This part closes 84 mm of the open front of an aluminium channel and carries a live circuit board behind it. Depths run from the channel's front. The opening is 40.5 mm wide between lips 1.1 mm thick, and the inside is 42 mm wide. A ridge on each side, its face 17 mm off centre, runs from 19.7 to 24.7 mm deep. The board is 79 x 37 mm, its front lies 11.6 mm deep, and it has 2.4 mm holes on the centreline 36 mm each side of the middle. Three 5 mm lamps must be seen, 28 mm from the middle towards one end and 12.7 mm apart across the channel. Gaps of up to 1.35 mm may open at either end, and a wire poked in there must not reach the board. Insulated cores pass behind, near the channel's back. It must stay in if the lips spread. 50,000 a year.

ABS V0, injection moulded, gives a flame-retardant face with everything in one piece. The 2.4 mm face plate has a 40.2 mm neck between the lips and a 41.7 mm body behind them. Side legs of about 1.5 mm stand on the ridges and take a push.

A 1.7 mm wall across each end does two jobs. It stands between the end gap and the board. It is also notched round the ridges and hooks about 3 mm behind them with 0.3 mm of play, so holding does not depend on the lips. The hooks cost two slides in the mould. The walls stop 28.5 mm deep, which leaves the cores nearly 15 mm to pass.

Two 5 mm posts carry the board and have pilots for 2.2 mm screws. The lamp holes are 5.3 mm, countersunk to 7 mm. The length is 83.85 mm, to leave room for expansion. A field of 81 x 37 mm is raised 0.5 mm.

The part in OpenSCAD (millimetres):

```openscad
// Surge shell.

$fn = 96;

SIDE = 44.4;
WALL = 1.2;
OPENING = 40.5;
LIP = 1.1;
SHELF_Y = 17;  // the ridges' front faces carry the shell
SHELF_Z = 19.7;
SURGE = 84;
SEAM = 0.15;
PLAY = 0.15;
SLIDE_PLAY = 0.3;
DRAFT = 0.5;
FACE_W = OPENING - 2 * PLAY;
BODY_W = SIDE - 2 * (WALL + PLAY);
SHOULDER = LIP + SLIDE_PLAY;
PLATE = 2.4;
LEG = 1.7;
LEAD_IN = 0.6;
HOOK_Y = SHELF_Y - SLIDE_PLAY;  // behind the ridges
HOOK_Z = SIDE - SHELF_Z + SLIDE_PLAY;
HOOK_H = 3.5;
FIELD_H = 0.5;
SURGE_FIELD = [81, 37];
FIELD_R = 1.5;
PILOT_D = 1.7;
TRAY_W = BODY_W - 1;
LAMP_X = -28;
LAMP_PITCH = 12.7;
LAMP_SINK = 7;
LAMP_HOLE = 5.3;
LAMP_ANGLE = 72;
BOARD_Z = 11.6;
POST_XS = [-36, 36];
POST_D = 5;
eps = 0.01;

// Extrudes a convex outline that narrows by the draft
module drafted(height) {
    hull() {
        linear_extrude(eps) children();
        translate([0, 0, height - eps])
            linear_extrude(eps) offset(delta = -height * tan(DRAFT)) children();
    }
}

// A channel that slides behind the housing's lips and stands on its ridges.
module insert(length) {
    top = (BODY_W - 2 * LEG + 0.3) / 2;
    bottom = top - SHELF_Z * tan(DRAFT);

    difference() {
        union() {
            linear_extrude(SHOULDER) square([length - SEAM, FACE_W], center = true);
            translate([0, 0, SHOULDER])
                drafted(SHELF_Z - SHOULDER)
                    hull() {
                        square([length - SEAM - 2 * LEAD_IN, BODY_W], center = true);
                        square([length - SEAM, BODY_W - 2 * LEAD_IN], center = true);
                    }
        }
        // hollow
        translate([0, 0, PLATE])
            rotate([90, 0, 90])
                linear_extrude(2 * length, center = true)
                    offset(r = 0.8) offset(delta = -0.8)
                        polygon([[-bottom, 0], [bottom, 0], [top, SHELF_Z], [-top, SHELF_Z]]);
    }
}

// A cross wall that hooks behind both ridges, so that the shell stays in when the lips spread
module hook_wall() {
    difference() {
        translate([0, 0, PLATE - eps])
            drafted(HOOK_Z + HOOK_H - PLATE + eps)
                square([LEG, TRAY_W], center = true);
        // notches
        for (side = [-1, 1])
            translate([0, side * SIDE / 2, SHELF_Z])
                linear_extrude(HOOK_Z - SHELF_Z)
                    square([LEG + 2 * eps, SIDE - 2 * HOOK_Y], center = true);
    }
}

module field() {
    translate([0, 0, -FIELD_H])
        linear_extrude(FIELD_H + eps)
            offset(r = FIELD_R)
                square([SURGE_FIELD[0] - 2 * FIELD_R, SURGE_FIELD[1] - 2 * FIELD_R], center = true);
}

// A countersunk hole, open towards the front
module lamp_hole() {
    slope = tan(LAMP_ANGLE / 2);
    translate([0, 0, -eps]) {
        cylinder(h = PLATE + FIELD_H + 2 * eps, d = LAMP_HOLE);
        cylinder(h = LAMP_SINK / 2 / slope + eps, r1 = LAMP_SINK / 2 + eps * slope, r2 = 0);
    }
}

difference() {
    union() {
        insert(SURGE);
        for (side = [-1, 1])  // end walls shut the board off from the seams
            translate([side * (SURGE - LEG - 0.5) / 2, 0, 0]) hook_wall();
        field();
        for (x = POST_XS)  // posts for the board
            translate([x, 0, PLATE - eps])
                cylinder(h = BOARD_Z - PLATE + eps, r1 = POST_D / 2, r2 = POST_D / 2 - 0.1);
    }

    for (i = [-1:1])
        translate([LAMP_X, i * LAMP_PITCH, -FIELD_H]) lamp_hole();

    for (x = POST_XS)  // pilots
        translate([x, 0, PLATE])
            cylinder(h = BOARD_Z - PLATE + eps, r1 = PILOT_D / 2 - 0.09, r2 = PILOT_D / 2);
}
```
